A worn frame has 40 × 20 mm tubes up the back and out to each shoulder, and leads that must run along them protected from knocks and snagging. One repeated cover piece is to clothe 270 mm of the back tube and 135 mm towards each shoulder, 600 pieces a year in all, and taking one off must allow a shoulder tube to be set 20 mm shorter. It slides on from the tube's end. Of the 135 mm, 115 mm is tube; the last 20 mm is a 36.6 × 16.6 mm plug, which slides in the tube to set the shoulder's width. A 4.2 mm lead may pass on either or both narrow sides of the tube, threaded with its 10-pole JST SH plug already fitted. At the ends of a row the lead may bend out sideways. On the centre line of the tube's wide front face stand screw heads and 16 mm spacers, which carry plates 7 mm ahead of that face. The covers carry no frame load.

A pitch of 27 mm divides both lengths evenly, ten pieces and five, and removing one frees more than the 20 mm asked. Printing in PA12 powder suits the side ducts, which are notched at both ends, and the hollow rib, and needs no mould.

The opening is 20.6 × 40.6 mm, 0.3 mm clear all round the tube, and each piece is 26.7 mm long so that the stack doesn't bind. The outermost piece on each shoulder has only 7 mm of tube under it, and 2 mm of room round the plug beyond, so its outer end can shift by about 2 mm. A duct 5.2 mm wide and 14 mm deep on each narrow side takes the lead and its plug. The notches let the lead out sideways at the ends of a row, but between pieces open notches would meet in windows 6 mm wide and 18.3 mm long, where anything thin enough could snag the 4.2 mm lead. So each notch is closed by a 0.8 mm web, flush with the duct's wall, which is cut out with a knife only where a lead leaves. When a shoulder is set shorter, an uncut piece is left out, and the cut ones stay at the ends of the row. The front is open over 26 mm, which passes the 16 mm spacers with 5 mm to spare each side, so a cover can slide past them or sit over them.

The front lips are 2 mm thick and stay well behind the plates. The outside swells from a narrow neck to a crest 57 mm wide, which makes the stack look ribbed. The rear crest is hollowed from inside to save powder and weight.

CAD program (FreeCAD, mm):

```python
"""Segment."""

import math
import FreeCAD as App
import Part
from FreeCAD import Vector

PRINT_PLAY = 0.3  # between a sintered piece and what it slides on
TUBE_W = 40
TUBE_T = 20
SEGMENT_PITCH, SEGMENT_W, SEGMENT_CREST, SEGMENT_WALL = 27, 57, 15, 2
SEGMENT_NECK, SEGMENT_SLOT, DUCT_W, DUCT_T, DUCT_NOTCH = 6, 26, 51, 14, (9, 6)  # the duct passes a JST SH plug of 10 poles
NOTCH_WEB = 0.8  # it closes each notch, and is cut out only where a lead leaves


def outline(corners):
    """A closed wire through (x, y, radius) corners."""
    spots, edges, ends = [Vector(c[0], c[1], 0) for c in corners], [], []
    for k, corner in enumerate(corners):
        here, radius = spots[k], corner[2]
        back, on = (spots[k - 1] - here).normalize(), (spots[(k + 1) % len(spots)] - here).normalize()
        half = back.getAngle(on) / 2
        middle = here + (back + on).normalize() * (radius / math.sin(half) - radius)
        ends.append((here + back * (radius / math.tan(half)), middle, here + on * (radius / math.tan(half))))
    for k, (start, middle, end) in enumerate(ends):
        edges.append(Part.Arc(start, middle, end).toShape())
        following = ends[(k + 1) % len(ends)][0]
        if (following - end).Length > 1e-6:
            edges.append(Part.LineSegment(end, following).toShape())
    return Part.Wire(edges)


def above_and_below(half):
    return [*half, *[(c[0], -c[1], *c[2:]) for c in reversed(half)]]


def make_segment():
    """A sleeve on the tube, with a cable duct at each side; the stack of them gives the ribs. x runs forward from the tube's middle, z along the tube from the neck end."""
    x, y, length = TUBE_T / 2 + PRINT_PLAY, TUBE_W / 2 + PRINT_PLAY, SEGMENT_PITCH - PRINT_PLAY
    face, side = x + SEGMENT_WALL, SEGMENT_W / 2

    def section(z, crest, half):
        return outline(above_and_below([(face, half, 3), (-crest, half, 4)])).translated(Vector(0, 0, z))

    sizes = [(0, face, side - 1.2), (SEGMENT_NECK - 2, face, side - 1.2), (SEGMENT_NECK + 1, SEGMENT_CREST - 0.8, side),
             (length - 1, SEGMENT_CREST + 0.6, side), (length, SEGMENT_CREST - 0.4, side - 0.6)]
    body = Part.makeLoft([section(*size) for size in sizes], True, True)

    # the flat front is one face over the whole length
    rim = [Vector(face, half - 3, z) for z, crest, half in sizes]
    rim += [Vector(p.x, -p.y, p.z) for p in reversed(rim)]
    front = Part.Face(Part.makePolygon(rim + rim[:1]))
    others = [f for f in body.Faces if f.CenterOfMass.x < face - 0.01]
    segment = Part.makeSolid(Part.makeShell(others + [front]))

    duct = Part.makeBox(DUCT_T, DUCT_W, length, Vector(-DUCT_T / 2, -DUCT_W / 2, 0))
    duct = duct.makeFillet(2, [e for e in duct.Edges if abs(e.CenterOfMass.z - length / 2) < 0.01])
    tools = [
        Part.makeBox(2 * x, 2 * y, length, Vector(-x, -y, 0)),
        duct,
        Part.makeBox(2 * face, SEGMENT_SLOT, length, Vector(0, -SEGMENT_SLOT / 2, 0)),
    ]

    # the notches, from outside down to their webs
    deep, r = DUCT_NOTCH[0], DUCT_NOTCH[1] / 2
    slot = Part.Face(outline([(-r, -deep, r), (r, -deep, r), (r, deep, r), (-r, deep, r)]))
    slot.rotate(Vector(0, 0, 0), Vector(1, 0, 0), 90)
    for way in (1, -1):
        for z in (0, length):
            notch = slot.translated(Vector(0, way * (DUCT_W / 2 + NOTCH_WEB), z))
            tools.append(notch.extrude(Vector(0, way * side, 0)))

    corners = [(-x, SEGMENT_NECK + 1), (SEGMENT_WALL - SEGMENT_CREST + 0.8, SEGMENT_NECK + 3),
               (SEGMENT_WALL - SEGMENT_CREST - 0.4, length - 4), (-x, length - 2)]
    points = [Vector(px, -y, pz) for px, pz in corners]
    tools.append(Part.Face(Part.makePolygon(points + points[:1])).extrude(Vector(0, 2 * y, 0)))

    for tool in tools:
        segment = segment.cut(tool)
    return segment.removeSplitter()


result = make_segment()
Part.show(result)
```
